- Carries one side of a drone's 20-litre tank on a load cell, so that the liquid can be weighed. The tank may touch nothing else.
- Datum: the load cell's top face, z = 0; x outward from the cell's centre line; y forward from the tank's middle.
- Load cell: 13 mm wide; two M4 screws come up through it at y = −17.5 and −32.5. Its top stands at z = 0 only from y = −39.5 to −9.5; from there to its fixed front end, at y = 44.5, it lies 1 mm lower, and nothing may bridge that gap. The aircraft's other side is a mirror image.
- Tank: blow-moulded, so its size varies. Its shoulder slopes at 45°, rising outward through x = −12, z = 14. Two M5 bosses in its side end at x = 5.2, at y = ±42, z = 52.
- The tank comes out often, by hand.
- Load: half of 23 kg at up to 1.9 g, about 215 N.
- Spilt chemicals. 40,000 a year.

Seat, base and upright all have the same section from end to end, so this is a slice of an extrusion: 110 mm of 6063-T6, drilled and powder-coated against spills.

A 45° tongue, about 20 mm wide, meets the tank's shoulder. On that slope a load of 215 N presses with up to 304 N, but 110 mm of tongue spreads it so thinly, at about 0.15 MPa, that the plastic won't creep into a groove. The base is 7 mm thick, which gives the M4 screws 7 mm of thread.

A 3 mm upright rises to z = 62 beside the tank's bosses. Thumb screws through it hold the tank to the rail, and so to the load cell alone; a strap to the frame would spoil the reading. Its holes are 7 mm for M5 screws, since a blown tank never puts its bosses in quite the same place.

The threads lie off centre, so I tap a second pair at y = +17.5 and +32.5. Turned end for end, the same rail then fits the other side.

The model, in build123d:

```python
"""Tank rail. Carries the tank's shoulder about its middle. The tank is screwed to the upright, and so is held without touching anything but the scales."""

from collections import namedtuple
from math import cos, hypot, radians, sin, tan
from build123d import *

CUT = Mode.SUBTRACT
X = Vector(1, 0, 0)
Z = Vector(0, 0, 1)


def polar(r, angle, at=(0, 0)):
    return at[0] + r * cos(radians(angle)), at[1] + r * sin(radians(angle))


Drilled = namedtuple("Drilled", "at along d depth tap tap_depth ream", defaults=(0, 0, 0))
PITCH = {3: 0.5, 4: 0.7, 5: 0.8, 6: 1.0, 8: 1.25}


def tapped(at, along, m, length):
    return Drilled(Vector(at), Vector(along), m - PITCH[m], length + 3 * PITCH[m] + 0.3 * m, m, length)


DRAFT = 1.2
BEAM_X = 150
TANK_Y = 84
TANK_TURN = 140
TANK_R = 26
TANK_HEAD = [(654, 119), (690, 166), (770, 166), (805, 136), (812, 8)]
SCALE_Z, SCALE_HOLES = 636, (20, 35)  # load cells
BRACKET_BOLTS = [(102, 586), (126, 586)]
RAIL_L, RAIL_H, RAIL_WALL = 110, 21, 3
TANK_SCREW_Y = 42
TANK_SCREW_Z = 702
TANK_BOSS_T = 2


def blended(points, radii, closed=True):
    """A line through points in space, each corner rounded to its radius."""
    corners = []
    for k, (p, r) in enumerate(zip(points, radii)):
        if r:
            a, b = (points[k - 1] - p).normalized(), (points[(k + 1) % len(points)] - p).normalized()
            half = radians(a.get_angle(b)) / 2
            corners.append((p + a * (r / tan(half)), p + (a + b).normalized() * (r / sin(half) - r), p + b * (r / tan(half))))
        else:
            corners.append((p,))
    edges = []
    for here, onward in zip(corners, corners[1:] + corners[:1] * closed):
        if len(here) == 3:
            edges.append(Edge.make_three_point_arc(*here))
        if (onward[0] - here[-1]).length > 1e-6:
            edges.append(Edge.make_line(here[-1], onward[0]))
    return Wire(edges)


def sketch(points, z=0, on=Plane.XY):
    return Face(blended([on.from_local_coords((p[0], p[1], z)) for p in points], [p[2] if len(p) > 2 else 0 for p in points]))


def inset(points, by):
    """The same outline, moved inward."""
    flat = [Vector(p[0], p[1]) for p in points]
    hand = 1 if sum(a.cross(b).Z for a, b in zip(flat, flat[1:] + flat[:1])) > 0 else -1
    out = []
    for k, p in enumerate(flat):
        a, b = (p - flat[k - 1]).normalized(), (flat[(k + 1) % len(flat)] - p).normalized()
        q = p + Z.cross(a + b) * (hand * by / (1 + a.dot(b)))
        r = points[k][2] if len(points[k]) > 2 else 0
        out.append((q.X, q.Y, r and max(r - by * (1 if hand * a.cross(b).Z > 0 else -1), 0.2)))
    return out


def lean(height, draft=DRAFT):
    return abs(height) * tan(radians(draft))


def ruled(sections):
    """A solid with straight flanks from section to section."""
    skin = Solid.make_loft([section.outer_wire() for section in sections], ruled=True).faces()
    straight = lambda face: all(abs(e.length - (e @ 1 - e @ 0).length) < 1e-6 for e in face.edges())
    return Solid(Shell([Face(Wire([Edge.make_line(e @ 0, e @ 1) for e in face.edges()])) if straight(face) else face for face in skin]))


def prism(points, z0, z1, draft=0, on=Plane.XY):
    """An outline at z0 drawn out to z1, narrowing by the draft."""
    if draft:
        return ruled([sketch(points, z0, on), sketch(inset(points, lean(z1 - z0, draft)), z1, on)])
    return Solid.extrude(sketch(points, z0, on), on.z_dir * (z1 - z0))


def pad(points, z0, z1, draft=0, on=Plane.XY, mode=Mode.ADD):
    add(prism(points, z0, z1, draft, on), mode=mode)


def spin(profile, on=Plane.XY, mode=Mode.ADD):
    """Revolves (radius, height) corners about the plane's normal."""
    revolve(sketch(profile, on=Plane(on.origin, on.x_dir, -on.y_dir)), Axis(on.origin, on.z_dir), mode=mode)


def drill(holes):
    """Drilled holes with their points; threads stand at the major diameter."""
    for h in holes:
        r, wide = (h.ream or h.d) / 2, (h.tap or h.ream or h.d) / 2
        step = [(wide, h.tap_depth), (r, h.tap_depth)] if h.tap else []
        spin([(0, 0), (wide, 0), *step, (r, h.depth - 0.6 * r), (0, h.depth)], Plane(h.at, z_dir=h.along), CUT)


SQUARE = polar(1, 180 - TANK_TURN)
TANK_SIDE = TANK_HEAD[1][1] * SQUARE[0] + TANK_R
BRACKET_Y = sum(y for y, _ in BRACKET_BOLTS) / 2
SCALE_Y = BRACKET_Y - sum(SCALE_HOLES) / 2
SCALE_H = 14
RAIL_Z = SCALE_Z + SCALE_H


def shoulder_x(z):
    """The tank's sloping shoulder at a height above the ground, from the load cell's centre line."""
    (z0, s0), (z1, s1) = TANK_HEAD[:2]
    slope = (s1 - s0) * SQUARE[0] / (z1 - z0)
    return s0 * SQUARE[0] + slope * (z - z0) + TANK_R * hypot(1, slope) - BEAM_X


RAIL_FACE, RAIL_TOP = TANK_SIDE + TANK_BOSS_T - BEAM_X, TANK_SCREW_Z + 10 - RAIL_Z
RAIL_FOOT, RAIL_CREST = shoulder_x(RAIL_Z + 7), shoulder_x(RAIL_Z + RAIL_H)
RAIL = [(RAIL_FOOT + 7, 0, 1), (RAIL_FACE + RAIL_WALL, 0, 1), (RAIL_FACE + RAIL_WALL, RAIL_TOP, 0.5), (RAIL_FACE + 1.2, RAIL_TOP, 0.5), (RAIL_FACE, RAIL_TOP - 3, 1), (RAIL_FACE, 7, 2),
        (RAIL_FOOT + 6, 7, 1), (RAIL_CREST + 3, RAIL_H - 3, 1), (RAIL_CREST, RAIL_H, 1), (RAIL_FOOT, 7, 1)]
RAIL_HOLES = [tapped((0, s * (SCALE_Y - y - TANK_Y), 0), Z, 4, 8.5) for s in (1, -1) for y in SCALE_HOLES]  # one pair for each side of the aircraft
RAIL_HOLES += [Drilled(Vector(RAIL_FACE + RAIL_WALL, s * TANK_SCREW_Y, TANK_SCREW_Z - RAIL_Z), -X, 7, 7) for s in (1, -1)]

with BuildPart() as rail:
    pad(RAIL, -RAIL_L / 2, RAIL_L / 2, on=Plane.XZ)
    drill(RAIL_HOLES)

result = rail.part
```
